We need the start button for a floor-cleaning robot. Take the top of the ring around it as zero and measure downward. The button moves in a round opening 30.6 mm across, and its face should lie level with the ring. The deck's underside is at 3.0. On the axis, a tact switch has its plunger's top at 7.0. It trips at 2 N after 0.25 mm.

Under the deck a circle of 34 mm is free down to the switch. The switch's board is screwed on from below after the button has gone in, and nothing else may hold the button. Two small lamps on that board must show through it. People will press it anywhere, also at the rim, with damp or dusty fingers. We build 100,000 a year, one in each.

The button has to stay in without a fastener, work from any point on its face and pass light. I mould it in polycarbonate, as a cap 30 mm across with 0.3 mm of gap all round.

A flange 33 mm across sits under the deck and keeps the cap from coming out. Its upper face is at 3.3, so 0.3 mm of play remains and the deck never preloads the switch. At the rim that play only adds a little travel; it is the flange that helps: its far side rises, catches under the deck, and the cap then works as a lever on the switch.

A central stem 2.5 mm across at its tip reaches down to 7.0 and rests on the plunger. The face is 1.8 mm thick and the skirt about 1.5, which leaves the inside hollow for the lamps' light. The top edge is rounded by 0.6 mm. The gate can sit on the flange's edge, where it is hidden.

The part in CadQuery (millimetres):

```python
"""Button. z points up, and the top of the ring, the brief's zero, is at z = 79."""

import cadquery as cq

WALL = 2
PCB = 1.6
DECK = 78
TOP = 79
DECK_UNDER = DECK - WALL
BUTTON_D = 30
BUTTON_BOARD_Z, BUTTON_FLANGE, TACT_H = 65.4, 1.5, 5
BUTTON_COLLAR = DECK_UNDER - 0.3  # the button rests on its switch; the play keeps the deck from pressing it


r, stem = BUTTON_D / 2, BUTTON_BOARD_Z + PCB + TACT_H
result = (
    cq.Workplane("XZ")
    .polyline([
        (0, TOP),
        (r - 0.05, TOP),
        (r, BUTTON_COLLAR),
        (r + BUTTON_FLANGE, BUTTON_COLLAR),
        (r + BUTTON_FLANGE, BUTTON_COLLAR - 1.3),
        (r - 1.5, BUTTON_COLLAR - 1.3),
        (r - 1.6, TOP - 1.8),
        (1.4, TOP - 1.8),
        (1.25, stem),
        (0, stem),
    ])
    .close()
    .revolve(360, (0, 0, 0), (0, 1, 0))
    .faces(">Z")
    .edges()
    .fillet(0.6)
)
```
